On each of 3,000 indoor racks a year, one threaded stud anchors the earth lead to a 2 mm powder-coated steel wall, through a 7 mm hole. Counting from the wall's outer face, it passes a 0.7 mm serrated washer outside, then inside the wall another such washer, a 5.2 mm high M6 nut that locks it, a tinned ring terminal 1.1 mm thick with a 6.5 mm hole, a third washer and a second 5.2 mm nut. The lead must be replaceable without loosening the stud, and the outside should stay free of anything that catches clothes or cables.

A standard ISO 7380 button-head screw does this job, so it is bought: M6 × 20, steel with yellow zinc plate, which sits well against the tinned terminal.

The length follows from the stack. Three washers, the wall, two nuts and the terminal add up to 2.1 + 2 + 10.4 + 1.1 = 15.6 mm. A 16 mm screw would end 0.4 mm beyond the last nut, less than one thread, and the coat takes part of that. At 20 mm, 4.4 mm stands out and the second nut starts easily.

The domed head is 10.5 mm across and only 3.3 mm high, so little projects outside the wall. It covers the 7 mm hole and presses on the serrated washer. A 4 mm hex socket holds the screw while the first nut is tightened.

The part in OpenSCAD (millimetres):

```openscad
// Earth screw.

$fn = 96;

SMALL_THREAD = 6;
EARTH_SCREW = [SMALL_THREAD, 20];
BUTTON_KEY = [[6, 4], [8, 5]]; // ISO 7380: hex socket
eps = 0.01;

// Points strictly between a and b on a counterclockwise arc of radius r
function arc_points(a, b, r, steps = 24) =
    let (
        chord = b - a,
        half = asin(norm(chord) / 2 / r),
        mid_angle = atan2(-chord.x, chord.y),
        centre = (a + b) / 2 - r * cos(half) * [cos(mid_angle), sin(mid_angle)]
    )
    [for (i = [1 : steps - 1])
        let (t = mid_angle - half + 2 * half * i / steps)
        centre + r * [cos(t), sin(t)]];

// ISO 7380.
module make_screw(d, length) {
    head = 1.75 * d / 2;
    high = 0.55 * d;
    crown = 0.4 * d;
    rim = 0.08 * d;
    socket = d / 3;

    difference() {
        rotate_extrude()
            polygon(concat(
                [[0, high], [0, -length], [d / 2, -length], [d / 2, 0], [head, 0], [head, rim]],
                arc_points([head, rim], [crown, high], head),
                [[crown, high]]
            ));
        translate([0, 0, high - socket])
            cylinder(d = lookup(d, BUTTON_KEY) / cos(30), h = socket + eps, $fn = 6);
    }
}

make_screw(EARTH_SCREW[0], EARTH_SCREW[1]);
```
